A window robot has a dark oval on top, with its power button near one end. An infrared receiver sits underneath and must see the remote through it, while the board stays hidden.

Requirements, in mm, with z from the pane and x, y from the robot's centre:

- It lies in a recess of the shell: 146.1 x 67.1 with round ends, floor z 73, rim about z 74.5. The supporting ledge is about 4 wide. The recess's side at +x has a notch for the stub of a moulding gate, 7 long about y -10 and 0.4 deep.
- It carries a circuit board whose upper face is at z 66.2, by two 2.2 screws from below at (±21, 50).
- The button's collar passes through it, and is glued to its underside by a flange 1.2 wide. The collar's outline, about (0, 52.5), has corners (±12.5, -8.3), (±15.5, 0.5) and (0, 9.5), rounded at 5, 5 and 10.
- A thumb presses the button with about 5 N.
- It is wiped with glass cleaner.

The panel must look black and still pass infrared, so I choose a black infrared-passing polycarbonate, injection moulded in a polished cavity. No separate receiver window is needed. Its resistance to glass cleaner is still to be tested.

It is a flat plate 2 mm thick, 145.8 x 66.8 mm, which leaves 0.15 mm all round in the recess. The gate is on the edge at the notch, where its stub has 0.55 mm. The top edge is rounded at 0.6 mm. Its underside is flat where it meets the ledge, so tape can hold it without visible screws.

The button opening is 0.05 mm larger than the collar on every side, which centres the collar closely.

Two bosses, 4.6 mm across at the root, reach 6.8 mm down to the board. Their 1.8 mm pilot holes stop at the plate's underside, so the visible face stays whole. The board hangs from the same piece as the button, and their distance does not depend on the shell.

The part in build123d (millimetres):

```python
"""Panel."""

import math
from build123d import *

DRAFT = 0.6  # degrees, on the bosses and their pilot holes
PANEL_R, PANEL_HALF, PANEL_Z, TOP_Z = 33.4, 39.5, 73, 75
BUTTON_Y = 52.5
BUTTON_CORNERS = [(-12.5, -8.3), (12.5, -8.3), (15.5, 0.5), (0, 9.5), (-15.5, 0.5)]
PANEL_BOARD_Z = 64.6
PANEL_SCREWS = [(-21, 50), (21, 50)]
SMALL_BOSS_R = 2.3
SMALL_PILOT = 1.8
BOARD_T = 1.6


def post(z0, z1, r, draft=DRAFT, mode=Mode.ADD):
    """A round boss or hole at the current places: r at z0, narrowing toward z1."""
    tip = r - abs(z1 - z0) * math.tan(math.radians(draft))
    with Locations((0, 0, (z0 + z1) / 2)):
        if draft:
            Cone(*((r, tip) if z1 > z0 else (tip, r)), abs(z1 - z0), mode=mode)
        else:
            Cylinder(r, abs(z1 - z0), mode=mode)


def hole(z0, z1, d, draft=0):
    post(z0, z1, d / 2, draft, Mode.SUBTRACT)


def raise_from(sketch, z0, z1, draft=DRAFT, mode=Mode.ADD):
    """Extrudes a plan from z0, narrowing toward z1."""
    faces = [Pos(0, 0, z0) * (face if face.normal_at().Z * (z1 - z0) > 0 else -face) for face in sketch.faces()]
    return extrude(faces, abs(z1 - z0), taper=draft, mode=mode)


def oval(half, r, z=0, x=0):
    with BuildSketch(Plane.XY.offset(z)) as plan:
        with Locations((x, 0)):
            SlotCenterToCenter(2 * half, 2 * r, rotation=90)
    return plan.sketch


def button_plan(grow=0.0):
    with BuildSketch() as plan:
        with Locations((0, BUTTON_Y)):
            Polygon(*BUTTON_CORNERS, align=None)
        fillet(plan.vertices().sort_by(Axis.Y)[-1], 10)
        fillet(plan.vertices().group_by(Axis.Y)[0] + plan.vertices().group_by(Axis.Y)[1], 5)
        if grow:
            offset(amount=grow)
    return plan.sketch


with BuildPart() as panel:
    raise_from(oval(PANEL_HALF, PANEL_R), PANEL_Z, TOP_Z, 0)
    fillet(panel.edges().group_by(Axis.Z)[-1], 0.6)
    raise_from(button_plan(0.05), PANEL_Z, TOP_Z, 0, Mode.SUBTRACT)
    with Locations(*PANEL_SCREWS):
        post(PANEL_Z, PANEL_BOARD_Z + BOARD_T, SMALL_BOSS_R)
        hole(PANEL_BOARD_Z + BOARD_T, PANEL_Z, SMALL_PILOT, DRAFT)

result = panel.part
```
